- Carries a spraying drone's nose, about 2 kg of electronics and covers, from the front frame beam, and houses a circuit board.
- Datum: the middle of the deck's underside; x right, y forward, z up.
- Beam: face centred at y = -91, z = -34, tilted 17°; M5 bolts at ±45 mm across and ±12 mm up the face; in the middle a 24 mm hole for ten leads, a bundle 21 mm across, with a rubber seal round them in the box's wall.
- Deck: M4 at x = ±88, y = -50, 30 and 90, held 1.4 mm off by a foam seal.
- Board 120 x 70 mm, screws 108 x 58 mm apart, centred at y = -12.
- Stereo camera in front, looking 17° below level: M3 at x = ±36.
- Tilting camera underneath at y = 58: M3 at x = ±18. Each camera has leads.
- Rain and vibration.
- 20,000 a year.

One open box can be bracket, housing and camera mount together, which suits a moulding. I use nylon with 30% glass for stiffness at the bolts.

Both end walls lean 17 degrees, the rear one to lie on the beam and the front one to aim the camera. As they close in toward the floor, they also serve as draft. Holes square to those walls would need slides, so they are drilled afterwards; all others are moulded.

The walls are 3 mm thick and the box is 68 mm deep, with room for tall plugs over the board, which stands on 8 mm bosses. A 15 mm flange on each side takes three deck screws, and its 1.4 mm pads limit the foam's squeeze. With the load some 90 mm ahead of the beam, the moment is about 2 N m, or 80 N between the two bolt rows 24 mm apart.

The part in CadQuery (millimetres):

```python
"""Nose tub. Bolted to the front beam; holds the cable board and carries deck and cameras."""

import math
import cadquery as cq

SIDES = (1, -1)
DRAFT = 1.5
CLEAR = {3: 3.4, 4: 4.5, 5: 5.5, 6: 6.6}  # ISO 273 clearance holes
FRAME_HEIGHT, FRAME_SLOPE = 498, 17
FRAME_FRONT = 375
COVER_BOLT_X, COVER_BOLT_W, HARNESS_HOLE = 45, 12, 24
FOAM_GAP = 1.4
NOSE_Y = 450
DECK_Z = 644
DECK_T = 2
TUB_HALF, TUB_FRONT, TUB_DEPTH, TUB_WALL, TUB_FLANGE = 80, 108, 68, 3, 15
TUB_SCREWS = [(s * 88, y) for y in (-50, 30, 90) for s in SIDES]
CABLE_BOARD_Y = -12
CABLE_BOARD_BOSS = 8
CABLE_BOARD_SCREWS = [(a * 54, b * 29) for a in SIDES for b in SIDES]
CAMERA_Y = 58
UNIT_SCREW = 18

SIN, COS = math.sin(math.radians(FRAME_SLOPE)), math.cos(math.radians(FRAME_SLOPE))
BACK_Y = FRAME_FRONT * COS - NOSE_Y
BACK_Z = FRAME_HEIGHT + FRAME_FRONT * SIN - (DECK_Z - DECK_T)
TUB_BACK = cq.Plane(origin=(0, BACK_Y, BACK_Z), xDir=(1, 0, 0), normal=(0, COS, SIN))
TUB_FACE = cq.Plane(origin=(0, TUB_FRONT - 26 * SIN, -26 * COS), xDir=(1, 0, 0), normal=(0, COS, -SIN))


def tub_body(inset=0.0):
    """The tub as a full block with round edges, made smaller all round by inset."""
    top, bottom = -FOAM_GAP, inset - TUB_DEPTH

    def back(z):
        return BACK_Y - (z - BACK_Z) * SIN / COS + inset / COS

    def front(z):
        return TUB_FRONT + z * SIN / COS - inset / COS

    def half(z):
        return TUB_HALF + 0.06 * z - inset * math.hypot(1, 0.06)

    lengthwise = (
        cq.Workplane("YZ")
        .polyline([(back(top), top), (back(bottom), bottom), (front(bottom), bottom), (front(top), top)])
        .close()
        .extrude(100, both=True)
    )
    across = (
        cq.Workplane("XZ")
        .polyline([(-half(top), top), (-half(bottom), bottom), (half(bottom), bottom), (half(top), top)])
        .close()
        .extrude(200, both=True)
    )
    return lengthwise.intersect(across).edges("not >Z").fillet(8 - inset)


bosses = [(x, y + CABLE_BOARD_Y) for x, y in CABLE_BOARD_SCREWS]
floor = TUB_WALL - TUB_DEPTH

# flange, narrowing downward, with a pad at each screw
flange = (
    cq.Workplane(cq.Plane(origin=(0, 20, -FOAM_GAP), xDir=(1, 0, 0), normal=(0, 0, -1)))
    .placeSketch(cq.Sketch().rect(2 * (TUB_HALF + TUB_FLANGE), 158).vertices().fillet(6))
    .extrude(TUB_WALL, taper=DRAFT)
)
pads = cq.Workplane("XY", origin=(0, 0, -FOAM_GAP)).pushPoints(TUB_SCREWS).circle(9 / 2).extrude(FOAM_GAP)
tub = tub_body().union(flange).union(pads).cut(tub_body(TUB_WALL))

# cable board bosses
tub = tub.union(
    cq.Workplane("XY", origin=(0, 0, floor)).pushPoints(bosses).circle(7 / 2).extrude(CABLE_BOARD_BOSS, taper=1)
)
tub = (
    tub.copyWorkplane(cq.Workplane("XY", origin=(0, 0, floor + CABLE_BOARD_BOSS)))
    .pushPoints(bosses)
    .circle(2.4 / 2)
    .cutBlind(-(CABLE_BOARD_BOSS + 0.6))
)

# flange screws
tub = (
    tub.copyWorkplane(cq.Workplane("XY"))
    .pushPoints(TUB_SCREWS)
    .circle(CLEAR[4] / 2)
    .cutBlind(-(FOAM_GAP + TUB_WALL))
)

# camera in the floor
tub = (
    tub.copyWorkplane(cq.Workplane("XY", origin=(0, 0, floor)))
    .pushPoints([(s * UNIT_SCREW, CAMERA_Y) for s in SIDES])
    .circle(CLEAR[3] / 2)
    .cutBlind(-TUB_WALL)
    .pushPoints([(0, CAMERA_Y)])
    .circle(10 / 2)
    .cutBlind(-TUB_WALL)
)

# cover bolts and harness in the back
tub = (
    tub.copyWorkplane(cq.Workplane(TUB_BACK))
    .rarray(2 * COVER_BOLT_X, 2 * COVER_BOLT_W, 2, 2)
    .circle(CLEAR[5] / 2)
    .cutBlind(8)
    .pushPoints([(0, 0)])
    .circle(HARNESS_HOLE / 2)
    .cutBlind(8)
)

# camera in the front face
tub = (
    tub.copyWorkplane(cq.Workplane(TUB_FACE))
    .pushPoints([(s * 2 * UNIT_SCREW, 0) for s in SIDES])
    .circle(CLEAR[3] / 2)
    .cutBlind(-8)
    .pushPoints([(0, 0)])
    .circle(10 / 2)
    .cutBlind(-8)
)

result = tub
```
